- Links a floor robot's three-armed side brush to its gearmotor. The owner pulls the brush off by hand and pushes a new one on.
- Datum: the floor under the upright axis; z up.
- Motor shaft: 4 mm square from z 15 to 19.8, with a round 6 mm shoulder above. Two opposite flats have a cross groove at z 18.8, 0.17 deep.
- Gearbox underside at z 20.8.
- Brush arms: a soft ring with a bore of 14.7, 21.5 outside, from z 15 to 18. Three keyways, 2.1 wide, reach out to radius 8.65.
- Torque 0.12 N m at stall; 160 rpm.
- Must stay on when hair or carpet tugs, yet come off without tools.
- Keep 10 mm above the floor.
- Dust, hair and damp floors; 100,000 a year, plus spares.

Pulling off by hand means a snap fit that flexes many times, so I choose acetal, which is springy and slides well on steel.

The socket is 4.06 mm square at its mouth and pushes up to the shaft's shoulder. Draft narrows it to 3.98 mm at the shaft's end, so it nips the tip by 0.02 mm, a light press. A socket 4.06 mm square all the way down leaves the tip 0.06 mm loose. The slits have the same draft, so that they don't cut the taper off the sides that carry the torque. Two of its sides are tongues, 2 mm wide, freed by slits and by a ring-shaped groove around them. Each has a small bead that clicks into the shaft's groove. It bends out by 0.15 mm over a height of 3.3 mm, a strain of at most 1.5 × 2.25 × 0.15 / 3.3² = 4.6%. The pull-off force, estimated at 30 N, is to be tested.

The hub goes onto the square shaft in four positions. With grooves in only two flats, the beads meet plain flats in two of these positions: the tongues stay bent and slacken, and only friction holds the brush against a tug. So I ask the gearmotor's designer for the same groove, 0.17 deep at z 18.8, in all four flats. The beads then click in whichever way the owner pushes the brush on, and the hub needs no change for it. As drawn, the shaft has only two grooves, so the need to stay on is missed in those two positions; the shaft must have all four before the hub is made.

The other two sides carry the torque. With the draft they bear mostly on the shaft's lower half, 2.4 mm high and clear of the grooves. At stall they press on it with about 120 / (2 × 2.4 × 2² / 3) = 19 MPa at the edges, well under acetal's yield stress of some 65 MPa.

The soft ring is stretched over a 15 mm barrel and rests on a flange 22 mm wide. Three keys turn it. The underside is a shallow dome with one ring-shaped groove, 11.8 mm above the floor, and a single spur sits at the flange.

The model, in build123d:

```python
"""Side brush hub."""

from build123d import *

DRAFT = 0.5
SIDE_SOCKET, SIDE_TONGUE, SIDE_BEAD_Z = 4.06, 2, 18.8  # the hub slips onto the square shaft, and two tongues hold it there


def rect(x0, x1, y0, y1, r=0):
    with BuildSketch() as s:
        with Locations(((x0 + x1) / 2, (y0 + y1) / 2)):
            RectangleRounded(abs(x1 - x0), abs(y1 - y0), r) if r else Rectangle(abs(x1 - x0), abs(y1 - y0))
    return s.sketch


def oblong(w, h, at=(0, 0), r=0):
    return rect(at[0] - w / 2, at[0] + w / 2, at[1] - h / 2, at[1] + h / 2, r)


def disc(d, *places):
    with BuildSketch() as s:
        with Locations(*(places or [(0, 0)])):
            Circle(d / 2)
    return s.sketch


def ring(outer, inner, *places):
    return disc(outer, *places) - disc(inner, *places)


def poly(*corners):
    """A polygon; a corner with a third number is rounded by it."""
    points = [c[:2] for c in corners]
    clockwise = sum(a[0] * b[1] - a[1] * b[0] for a, b in zip(points, points[1:] + points[:1])) < 0
    with BuildSketch() as s:
        Polygon(*(points[::-1] if clockwise else points), align=None)
        for x, y, r in (c for c in corners if len(c) == 3):
            fillet(s.vertices().sort_by_distance((x, y, 0))[0], r)
    return s.sketch


def twin(outline):
    """An outline on the left, and its mirror image on the right."""
    with BuildSketch() as s:
        add(outline)
        mirror(about=Plane.XZ)
    return s.sketch


def turned(outline, *angles):
    return [Rot(0, 0, a) * outline for a in angles]


def drafted(outlines, start, end, lean=DRAFT, way="z"):
    """Outlines drawn out from start to end along an axis; they are true at start, and narrow by lean degrees."""
    plane, sign = {"z": (Plane.XY, 1), "x": (Plane.YZ, 1), "y": (Plane.XZ, -1)}[way]
    start, end, solids = sign * start, sign * end, []
    for face in (f for outline in (outlines if isinstance(outlines, list) else [outlines]) for f in outline.faces()):
        with BuildPart() as feature:
            extrude(Pos(0, 0, start) * face, abs(end - start), dir=(0, 0, end - start), clean=False)
            if lean:
                draft([f for f in feature.faces() if abs(f.normal_at().Z) < 0.5], Plane.XY.offset(start), lean if end > start else -lean)
        solids += [plane * solid for solid in feature.solids()]
    return solids


def pad(outlines, root, tip, lean=DRAFT, way="z"):
    add(drafted(outlines, root, tip, lean, way))


def pocket(outlines, mouth, floor, lean=DRAFT, way="z"):
    add(drafted(outlines, mouth, floor, lean, way), mode=Mode.SUBTRACT)


def spin(*profile, at=(0, 0), arc=360, mode=Mode.ADD):
    """A profile of (radius, height) revolved about an upright axis, evenly to both sides of +x."""
    revolve(Pos(*at) * Rot(0, 0, -arc / 2) * (Plane.XZ * poly(*profile)), Axis((*at, 0), (0, 0, 1)), arc, mode=mode)


def side_keys(grow=0):
    return turned(rect(7, 8.6 + grow, -1 - grow, 1 + grow), 0, 120, 240)


def side_beads(d):
    """They click into the grooves of the square shaft."""
    return disc(d, (2.25, SIDE_BEAD_Z), (-2.25, SIDE_BEAD_Z))


spur = poly((7, -3.5), (16, -0.6), (16, 0.6), (7, 3.5))
with BuildPart() as hub:
    spin((0, 11.8), (5.5, 12.2, 1), (5.6, 13.4), (6.4, 13.4), (6.5, 13), (10.5, 13.4, 1), (11, 15), (7.6, 15), (7.5, 19.8), (0, 19.8))
    pad(Rot(0, 0, 180) * spur, 15, 13.6, 0)
    pad(side_keys(), 15, 18, 0)
    pocket(ring(12, 8.4), 19.8, 15.5)
    pocket(oblong(SIDE_SOCKET, SIDE_SOCKET), 19.8, 14.5)  # its draft nips the shaft's tip
    pocket(twin(rect(-5, 5, SIDE_TONGUE / 2, SIDE_SOCKET / 2)), 19.8, 15.5)  # slits beside the tongues, flush with the socket's drafted sides
    pad(side_beads(0.8), -SIDE_TONGUE / 2, SIDE_TONGUE / 2, 0, "y")

result = hub.part
```
